In the robot's cast frame, a passage leads from the open deck, where the cables come up, to the room with the circuit boards. The robot works outdoors, so please close it against rain and damp while letting eight cables through.

Take the centre of the closing plane as zero, x along and y up. The passage runs from x = −95 to 95. It is 137.2 mm high at x = −95, 139.4 at −55 and 131.4 at 95, symmetrical about y = 0, with corners of 24 mm radius. The cables cross at these points: 7 mm at (79, −47) and (68, −14.5); 8 mm at (−3.5, −47.5); 10 mm at (−38, −53.5); and four of 7 mm, within a 23 mm circle, at (−50.5, −23.5). They arrive with their plugs fitted. Nothing here moves or carries load. 500 a year.

A flat sheet of EPDM does this. It gives with the rough casting and needs no tool, because the laser cuts outline and holes together. I follow the passage's tapering outline and make the sheet 0.2 mm higher than the opening. A sand casting of this size strays by a millimetre or more, so the sheet is snug in some frames and loose in others: tape holds it while the adhesive sets, and the adhesive fills the gap all round. At 5 mm it stands up by itself across the opening and offers the adhesive an edge to hold.

The single 7 mm cables get 12 mm holes, the 8 and 10 mm ones 14 mm, and the bundle of four shares one of 27 mm. That leaves room for cables that don't cross quite square.

The plugs won't pass these holes. The fitter slits the rubber to each hole, lays the cable in and closes slit and gap with sealant. Common sealants and adhesives peel off EPDM, so both must be weatherproof elastic types that their maker allows on EPDM, used with the primer he names on rubber wiped clean.

CAD program (build123d, mm):

```python
"""Cable wall."""

import math
from build123d import *

CUT = Mode.SUBTRACT
CABLE_WALL_T = 5
CABLE_WALL = [(-95, -68.7, 24), (-55, -69.8), (95, -65.8, 24), (95, 65.8, 24), (-55, 69.8), (-95, 68.7, 24)]  # slit to each hole on fitting, and closed round the cables with sealant
CABLE_WALL_HOLES = [(12, [(79, -47), (68, -14.5)]), (14, [(-3.5, -47.5), (-38, -53.5)]), (27, [(-50.5, -23.5)])]


def outline(corners, inset=0, z=0, bevel=False):
    """A closed wire through corners (x, y, radius), drawn in by inset."""
    points = [Vector(c[0], c[1], z) for c in corners]
    hand = math.copysign(1, sum(a.cross(b).Z for a, b in zip(points, points[1:] + points[:1])))
    bends = []
    for k, corner in enumerate(corners):
        a, b = (points[k] - points[k - 1]).normalized(), (points[(k + 1) % len(points)] - points[k]).normalized()
        turn = math.atan2(a.cross(b).Z, a.dot(b))
        p = points[k] + Vector(0, 0, hand).cross(a + b) * (inset / (1 + a.dot(b)))
        r = max(corner[2] - inset * hand * math.copysign(1, turn), 1) if len(corner) > 2 else 0
        leg = r * math.tan(abs(turn) / 2)
        bends.append((p - a * leg, p + (b - a).normalized() * (r / math.cos(turn / 2) - r), p + b * leg) if r else (p,))
    edges = []
    for bend, following in zip(bends, bends[1:] + bends[:1]):
        edges += [Edge.make_line(bend[0], bend[2]) if bevel else Edge.make_three_point_arc(*bend)] if len(bend) > 1 else []
        edges.append(Edge.make_line(bend[-1], following[0]))
    return Wire(edges)


def plate(edge, thickness, *holes):
    """A flat piece: a diameter or corners for its edge, and for each kind of hole its diameter and places."""
    with BuildPart() as piece:
        with BuildSketch():
            add(Face(outline(edge) if isinstance(edge, list) else Wire.make_circle(edge / 2)))
            for d, points in holes:
                with Locations(*points):
                    Circle(d / 2, mode=CUT)
        extrude(amount=thickness)
    return piece.part


result = plate(CABLE_WALL, CABLE_WALL_T, *CABLE_WALL_HOLES)
```
